A teaching robot's stereo camera must look forward from above its laser scanner. Datum: the scanner's axis at the deck's top face, in mm. The camera weighs 91 g. Its back is 45 behind the axis, with two M4 threads, 8 deep and 75 apart, at height 88.

The deck offers three 4.3 holes, 54.5 behind the axis, at the middle and 23 to each side; it ends 80 behind. The scanner's head has radius 35 and is 55 high. Its frame reaches 36 back, up to height 30.5.

The laser sweeps at height 45.5, and you may hide at most 12° of its circle, including the camera's 3.5 mm lead on its way down. The picture must stay steady when the robot brakes at 3.5 m/s². Dry indoor use. Plan for 2,000 a year.

The laser decides the shape: whatever crosses its plane should be narrow and far back. The stem therefore rises just inside the deck's rear edge, its front face 74 mm behind the axis. At 12.5 mm wide it hides 9.7°, and the lead runs down in its shadow. Above the scanner's head the strip turns forward, then up behind the camera.

That makes three bends in one strip of 3 mm aluminium 5052, which bends well at a 3 mm inside radius. Laser cutting needs no tool for the outline.

The foot is 57 x 15 mm for the three screws. The strip is 24 mm wide at the lower bend, where the moment is greatest, and narrows before it reaches the laser's plane. The top bar is 91 x 16 mm, with 4.5 mm holes for the camera. On a rigid deck, one newton at the camera moves it about 0.13 mm, with the bending of the foot behind its screws. Braking puts 0.3 N on it, so 0.04 mm. The piece is tumbled and powder coated.

The part in FreeCAD (millimetres):

```python
"""Camera bracket. The front is -Y, and the scanner's axis meets the deck's top face at (0, 40, 146)."""

from math import sin, tan

import FreeCAD as App
import Part
from FreeCAD import Vector

DECK_Z = 146
M4_CLEAR = 4.5
CAMERA, CAMERA_Y, CAMERA_Z, CAMERA_HOLES = (91, 22.9, 29.5), 62, 234, 75  # OAK-D: two M4 holes 75 apart
BRACKET_T, BRACKET_R, BRACKET_STEM, BRACKET_BASE, BRACKET_BAR = 3, 3, 12.5, (24, 157, 164), 16
BRACKET_FOOT, BRACKET_SCREWS = (57, 15), [(-23, 94.5), (0, 94.5), (23, 94.5)]
BRACKET_BACK = CAMERA_Y + CAMERA[1]
BRACKET_PATH = [(87, DECK_Z + 1.5), (115.5, DECK_Z + 1.5), (115.5, 210), (BRACKET_BACK + 1.5, 210), (BRACKET_BACK + 1.5, CAMERA_Z + BRACKET_BAR / 2)]


def outline(*corners):
    """A closed outline through (x, y) corners; a third number rounds that corner."""
    points = [Vector(corner[0], corner[1], 0) for corner in corners]
    rounds = []
    for i, corner in enumerate(corners):
        point = points[i]
        if len(corner) == 2:
            rounds.append([point])
            continue
        radius = corner[2]
        a = (points[i - 1] - point).normalize()
        b = (points[(i + 1) % len(points)] - point).normalize()
        half = a.getAngle(b) / 2
        reach = radius / tan(half)
        middle = point + (a + b).normalize() * (radius / sin(half) - radius)
        rounds.append([point + a * reach, middle, point + b * reach])
    edges = []
    for i, here in enumerate(rounds):
        if len(here) == 3:
            edges.append(Part.Arc(*here).toShape())
        edges.append(Part.LineSegment(here[-1], rounds[(i + 1) % len(rounds)][0]).toShape())
    return Part.Face(Part.Wire(edges))


def bent(path, t, r):
    """The edge view of a strip t thick along a middle line, bent to the inside radius r."""
    points = [Vector(x, y, 0) for x, y in path]
    ways = [(b - a).normalize() for a, b in zip(points, points[1:])]
    sides = []
    for side in (1, -1):
        row = []
        for point, a, b in zip(points, [ways[0], *ways], [*ways, ways[-1]]):
            way = a + b
            corner = point + Vector(-way.y, way.x, 0) * (side * t / 2 / (1 + a.dot(b)))
            turn = a.cross(b).z * side
            row.append((corner.x, corner.y, r if turn > 0 else r + t) if abs(turn) > 1e-6 else (corner.x, corner.y))
        sides += row[::side]
    return outline(*sides)


def bracket_edge(foot, base, neck, bar, top):
    """One side of the camera bracket, as (half width, height, corner radius), at the given heights."""
    stem, wide, end = BRACKET_STEM / 2, BRACKET_BASE[0] / 2, CAMERA_HOLES / 2 + BRACKET_BAR / 2
    return [(wide, foot), (wide, base, 3), (stem, neck, 3), (stem, bar, 1.5), (end, bar, 7.5), (end, top, 7.5)]


edge = bracket_edge(DECK_Z, *BRACKET_BASE[1:], CAMERA_Z - BRACKET_BAR / 2, CAMERA_Z + BRACKET_BAR / 2)
front = outline(*edge, *[(-x, *rest) for x, *rest in edge[::-1]])
front.Placement = App.Placement(Vector(0, 0, 0), App.Rotation(Vector(1, 0, 0), 90))
(width, depth), toe = BRACKET_FOOT, BRACKET_PATH[0][0]

strip = bent(BRACKET_PATH, BRACKET_T, BRACKET_R)
strip.Placement = App.Placement(Vector(-50, 0, 0), App.Rotation(Vector(1, 1, 1), 120))
bracket = strip.extrude(Vector(100, 0, 0)).common(front.extrude(Vector(0, 150, 0)))

foot = outline(
    (-width / 2, toe, 3),
    (width / 2, toe, 3),
    (width / 2, toe + depth, 3),
    (-width / 2, toe + depth, 3),
)
foot.translate(Vector(0, 0, DECK_Z))
bracket = bracket.fuse(foot.extrude(Vector(0, 0, BRACKET_T))).removeSplitter()

holes = [Part.makeCylinder(M4_CLEAR / 2, BRACKET_T, Vector(x, y, DECK_Z)) for x, y in BRACKET_SCREWS]
holes += [
    Part.makeCylinder(M4_CLEAR / 2, BRACKET_T, Vector(side * CAMERA_HOLES / 2, BRACKET_BACK, CAMERA_Z), Vector(0, 1, 0))
    for side in (1, -1)
]
bracket = bracket.cut(holes).removeSplitter()

result = bracket
Part.show(result)
```
